This is the sealing half of a two-piece piston in an air gripper; the other half traps a magnet and screws to it. Datum: the face that meets the end bumper.

- Cylinder 20 mm; a 20 x 14 x 2 mm seal, centred 7.5 mm from the datum.
- Rod 9.99 mm, sealed by a 9.5 x 1.5 mm O-ring, which must stay on the datum side of the clips.
- Two 0.8 mm wire clips on the rod; the nearer is centred 14.9 mm from the datum. The halves clamp both clips between them.
- Other half: an M13 x 0.5 internal thread, reaching from 10.3 to 15.6 mm, tightened to 1 N m.
- Ring magnet, 19 x 15 x 4 mm, lying from 10 mm onwards.
- Bumper ring, 15 mm outside and 11 mm inside.
- Thrust 141 N both ways at 0.6 MPa, 60 cycles a minute.

Make 10,000 a year.

Brass C360 turns quickly, takes a fine thread cleanly and does not rust, so the piston is turned from bar. The sealing features and the neck come from one chucking, which keeps them concentric.

The 5 mm land is 19.7 mm in diameter, 0.15 mm clear of the cylinder all round, so the seal touches and the metal does not. Its groove is 2.5 mm wide for the 2 mm seal. The rod O-ring sits in a gland 3.5 mm from the bumper face, far from the clips, with about 23 per cent squeeze.

Beyond the land, a 13 mm neck carries the thread and ends in a round seat for the wire clip. The seat has a 0.5 mm radius, so the wire beds into a curve and not on an edge. At 1 N m the thread pulls with about 385 N, against 141 N of thrust. A relief at the neck's root lets the thread run out.

The 17 mm boss has two flats, 15 mm across, for a spanner.

The part in CadQuery (millimetres):

```python
"""Piston."""

from math import cos, radians
import cadquery as cq

EDGE = 0.3
STROKE = 20  # each finger
BODY_L = 71
RING_LAND = 1.5
BORE_RING_T = 1
PLATE_T = 1
COVER_L = 11.5
CORD, CORD_GROOVE_W = 1.5, 2  # O-rings
BUMPER_T = 3
BUMPER_SEAT = 1.5
COVER_DEPTH = RING_LAND + BORE_RING_T + PLATE_T
STOP_X = BODY_L / 2 - COVER_DEPTH - COVER_L + BUMPER_SEAT - BUMPER_T
PISTON_L = 2 * STOP_X - STROKE  # over both pieces
PISTON_D, PISTON_BORE, LAND_AT, LAND_L = 19.7, 10.05, 5, 5
BOSS_D, BOSS_AF, BOSS_FLATS_L = 17, 15, 2.5  # for a 15 mm spanner
PISTON_GROOVE_D = 14
PISTON_GROOVE_W = 2.5
GLAND_D = 12.3
GLAND_AT = 3.5
NECK_D = 13
NECK_RELIEF_D = 12.2
NECK_RELIEF_W = 1.5
CLIP_WIRE, CLIP_GROOVE_D, CLIP_GROOVE_R = 0.8, 9.2, 0.5  # DIN 7993 A 10; its seats have the groove's radius
CLIP_WALL, CLIP_GAP = 1.4, 1.6  # the holder's end wall, and the room between the two seats
CLIP_CONTACT = 60  # degrees that a clamped wire rides up its groove and its seat
CLIP_SLACK = CLIP_GROOVE_R - CLIP_WIRE / 2
CLIP_R = CLIP_GROOVE_D / 2 + CLIP_GROOVE_R - CLIP_SLACK * cos(radians(CLIP_CONTACT))
CLIP_SEAT_R = CLIP_R - CLIP_SLACK * cos(radians(CLIP_CONTACT))
NECK_AT, NECK_END = LAND_AT + LAND_L, PISTON_L - CLIP_WALL - CLIP_GAP


def flats(across, z0, z1):
    """What is milled away to leave two flats that face along Y, between two heights."""
    return (
        cq.Workplane("XY", origin=(0, 0, z0))
        .pushPoints([(0, -across), (0, across)])
        .rect(2 * across, across)
        .extrude(z1 - z0)
    )


def piston_end():
    """Corners (radius, z) that piston and magnet holder share: the face that meets the bumper, from bore to boss."""
    return [(PISTON_BORE / 2, EDGE), (PISTON_BORE / 2 + EDGE, 0), (BOSS_D / 2 - EDGE, 0), (BOSS_D / 2, EDGE)]


r, neck, spanner_flats = PISTON_D / 2, NECK_D / 2, flats(BOSS_AF, 0, BOSS_FLATS_L)
grooves = (
    cq.Workplane("XZ")
    .moveTo(PISTON_GROOVE_D / 2, LAND_AT + LAND_L / 2)
    .rect(r, PISTON_GROOVE_W, centered=(False, True))
    .moveTo(GLAND_D / 2 - CORD, GLAND_AT)
    .rect(CORD, CORD_GROOVE_W, centered=(False, True))
    .moveTo(CLIP_SEAT_R, NECK_END)
    .circle(CLIP_GROOVE_R)
    .revolve(360, (0, 0, 0), (0, 1, 0))
)
piston = (
    cq.Workplane("XZ")
    .polyline([
        *piston_end(), (BOSS_D / 2, LAND_AT), (r - EDGE, LAND_AT), (r, LAND_AT + EDGE), (r, NECK_AT - EDGE), (r - EDGE, NECK_AT),
        (NECK_RELIEF_D / 2, NECK_AT), (NECK_RELIEF_D / 2, NECK_AT + NECK_RELIEF_W), (neck, NECK_AT + NECK_RELIEF_W),
        (neck, NECK_END - EDGE), (neck - EDGE, NECK_END), (PISTON_BORE / 2, NECK_END),
    ])
    .close()
    .revolve(360, (0, 0, 0), (0, 1, 0))
    .cut(grooves)
    .cut(spanner_flats)
)

result = piston
```
